Two ribs behind each fork of a 2,000 kg pallet truck join the fork to the upright heel wall and carry the lift's pivots. y runs toward the fork's tip from the wall's load face, z is from the floor with forks lowered.

a) The wall is 8 mm thick and ends at z 824. The fork's roof has its underside at z 79.
b) A 30 mm rocker shaft turns at (-45, 98) in a bush of 34 mm outside diameter. It pushes each rib forward, away from the fork, with up to 23 kN.
c) A fixed 20 mm pin sits at (-45, 620).
d) A 25 mm cylinder pin must pass at (-48, 715) during assembly.
e) The drive frame begins at y -88.
f) A cap is screwed down with M6 at y -41.
g) At least 25 mm above the floor.
h) 1,200 a year.

The rib has to turn the fork's bending into the wall, so it is an L cut from one plate: an upright 68 mm deep behind the wall, and a foot that runs 268 mm along under the fork's roof, to y 260. The foot tapers from the full depth to 18 mm, so the stiffness fades out and doesn't end in a step.

Thickness comes from the rocker. Behind its 34 mm bore 14 mm of plate is left. At 23 kN, two shear planes of 14 x 15 mm see 55 MPa, which S355 carries with ease. The 15 mm also gives the bush its length and leaves room for an M6 thread in the top edge.

The upright ends at y -76, which keeps 12 mm to the drive frame, and the lower edge lies at z 30. The fixed pin gets a 20 mm hole, and a 30 mm hole lets the cylinder pin through. The outline is laser-cut; its edges are broken by 0.3 mm, since hands reach in here.

CAD program (CadQuery, mm):

```python
"""Heel rib.

Drawn lying flat, as it is cut: X is the brief's y and Y is its z, from the same zero; the thickness goes up from the XY plane.
"""

import cadquery as cq

PITCH = {3: 0.5, 4: 0.7, 5: 0.8, 6: 1, 8: 1.25, 10: 1.5, 12: 1, 20: 1.5, 22: 1.5, 48: 1.5}
EDGE_BREAK = 0.3
TAP_DEPTH = 15
FORK_T = 6
FORK_TOP = 85
HEEL_D = 76
HEEL_T = 8
HEEL_LOW = 30
HEEL_TOP = 824
RIB_T = 15
RIB_FOOT = 260
CAP_SCREW_Y = -41
HEEL_ACCESS = 30  # hole on the cylinder pin's axis, which lets the pin and its reamer through
ROCKER, LINK_HEEL = (-45, 98), (-45, 620)
PIN_D = 20
SHAFT_D = 30
BUSH_OD = {20: 23, 25: 28, 30: 34}
CYLINDER_AT = (-48, 390)
CYLINDER_CLOSED = 325
CYLINDER_TOP = (CYLINDER_AT[0], CYLINDER_AT[1] + CYLINDER_CLOSED)


def tapped(plane, d, depth):
    """A blind thread from the plane's origin down its y, drilled three pitches deeper."""
    drill = round(d - PITCH[d] + 0.01, 1)
    drilled = depth + 3 * PITCH[d]
    return (
        cq.Workplane(plane)
        .polyline([
            (0, 0),
            (d / 2, 0),
            (d / 2, -depth),
            (drill / 2, -depth),
            (drill / 2, -drilled),
            (0, -drilled - 0.3 * drill),
        ])
        .close()
        .revolve(360, (0, 0, 0), (0, 1, 0))
    )


under = FORK_TOP - FORK_T
part = (
    cq.Workplane("XY")
    .polyline([
        (-HEEL_D, HEEL_LOW),
        (60, HEEL_LOW),
        (RIB_FOOT, under - 18),
        (RIB_FOOT, under),
        (-HEEL_T, under),
        (-HEEL_T, HEEL_TOP),
        (-HEEL_D, HEEL_TOP),
    ])
    .close()
    .extrude(RIB_T)
    .edges(cq.selectors.NearestToPointSelector((-HEEL_D, HEEL_LOW, RIB_T / 2)))
    .fillet(25)
    .edges(cq.selectors.NearestToPointSelector((60, HEEL_LOW, RIB_T / 2)))
    .fillet(60)
)

# The sharp edges round both skins, but for those of the round holes. The brush rounds them; they are drawn as chamfers
part = part.faces("<Z or >Z").edges().chamfer(EDGE_BREAK)

part = (
    part.faces(">Z")
    .workplane(origin=(0, 0, 0))
    .pushPoints([ROCKER])
    .hole(BUSH_OD[SHAFT_D])
    .pushPoints([LINK_HEEL])
    .hole(PIN_D)
    .pushPoints([CYLINDER_TOP])
    .hole(HEEL_ACCESS)
)

cap_screw = cq.Plane(origin=(CAP_SCREW_Y, HEEL_TOP, RIB_T / 2), xDir=(1, 0, 0), normal=(0, 0, 1))
result = part.cut(tapped(cap_screw, 6, TAP_DEPTH))
```
